- The standing iron of a brushless exciter, which supplies the field current of a 625 kVA alternator.
- Datum: the shaft's axis. Inside it turns an armature of 260 mm diameter, 60 mm long, with 42 slots, at 1800 rpm. The air gap is 1 mm.
- Outside, it sits in a bore of 379.95 mm in a cast end bracket. Two set screws lock it there.
- Fourteen poles are needed. Each space between two poles takes 400 wires of 1 mm, 200 from each neighbouring coil, at 3 A direct current.
- The wires must stay in place without separate wedges.
- The regulator changes the field quickly, and cooling air passes the coils.
- Yearly need: 400.

Armature slots pass the poles 42 × 30 = 1260 times a second, and solid iron would heat up in that ripple. The core is therefore a stack of 120 stamped sheets, 0.5 mm thick, of M400-50A. They are welded along the back, away from the pole faces. The outside is then ground to 380 mm, which gives 0.05 mm of press in the bracket. The bore is 262 mm.

Fourteen slots, 24 mm wide and 33 mm deep, leave fourteen teeth as poles. The wires fill 314 of 792 mm², about 40%, so there is room for insulation. The slot's mouth is only 12 mm wide, and the tooth tips overhang the copper by 6 mm at each side and keep it in.

Two hundred turns at 3 A drive about 0.75 T across the gap. Half of a pole's flux goes each way through the 22 mm of iron behind the slots: 0.75 × 47 / 2 / 22 = 0.8 T, well short of saturation.

The model, in build123d:

```python
"""Exciter field core."""

from build123d import *

def about(middle, size):
    return middle - size / 2, middle + size / 2


X = Vector(1, 0, 0)
Y = Vector(0, 1, 0)
EXCITER_X, EXCITER_D, FIELD_D, SMALL_GAP, EXCITER_POLES = (-1050, -990), 260, 380, 1, 14
FIELD_SLOTS = (EXCITER_POLES, 24, 135, 168, 12)
CUT = Mode.SUBTRACT


def oblong(us, vs, radius=0):
    return [(us[0], vs[0], radius), (us[1], vs[0], radius), (us[1], vs[1], radius), (us[0], vs[1], radius)]


def across(axis, at=0):
    """The sketch plane square to an axis. Its points are (y, z) for X, (x, z) for Y and (x, y) for Z."""
    return Plane.YZ.offset(at) if axis == X else Plane.XZ.offset(-at) if axis == Y else Plane.XY.offset(at)


def outline(corners):
    """A polygon; a third number rounds that corner."""
    with BuildSketch() as sketch:
        Polygon(*[corner[:2] for corner in corners], align=None)
        for u, v, radius in (corner for corner in corners if len(corner) > 2 and corner[2]):
            fillet(sketch.vertices().sort_by_distance((u, v, 0))[0], radius)
    return sketch.sketch


def rounds(axis, diameter, span, spots=((0, 0),), bore=0, mode=Mode.ADD):
    with BuildSketch(across(axis, span[0])) as sketch:
        with Locations(*spots):
            Circle(diameter / 2)
            if bore:
                Circle(bore / 2, mode=CUT)
    extrude(sketch.sketch, amount=span[1] - span[0], dir=axis, mode=mode)


def slot_bars(span, count, width, inner, outer, mode=Mode.ADD):
    section = (across(X, span[0]) * outline(oblong((inner, outer), about(0, width)))).face()
    extrude([Rot(360 * i / count, 0, 0) * section for i in range(count)], amount=span[1] - span[0], dir=X, mode=mode)


def slotted_core(span, outside, bore, slots, rotor=False):
    """The tooth tips overhang the copper and keep it in its slot."""
    count, width, inner, outer, mouth = slots
    rounds(X, outside, span, bore=bore)
    slot_bars(span, count, width, inner, outer, CUT)
    slot_bars(span, count, mouth, *((inner, outside / 2 + 1) if rotor else (bore / 2 - 3, outer)), CUT)


with BuildPart() as core:
    slotted_core(EXCITER_X, FIELD_D, EXCITER_D + 2 * SMALL_GAP, FIELD_SLOTS)

result = core.part
```
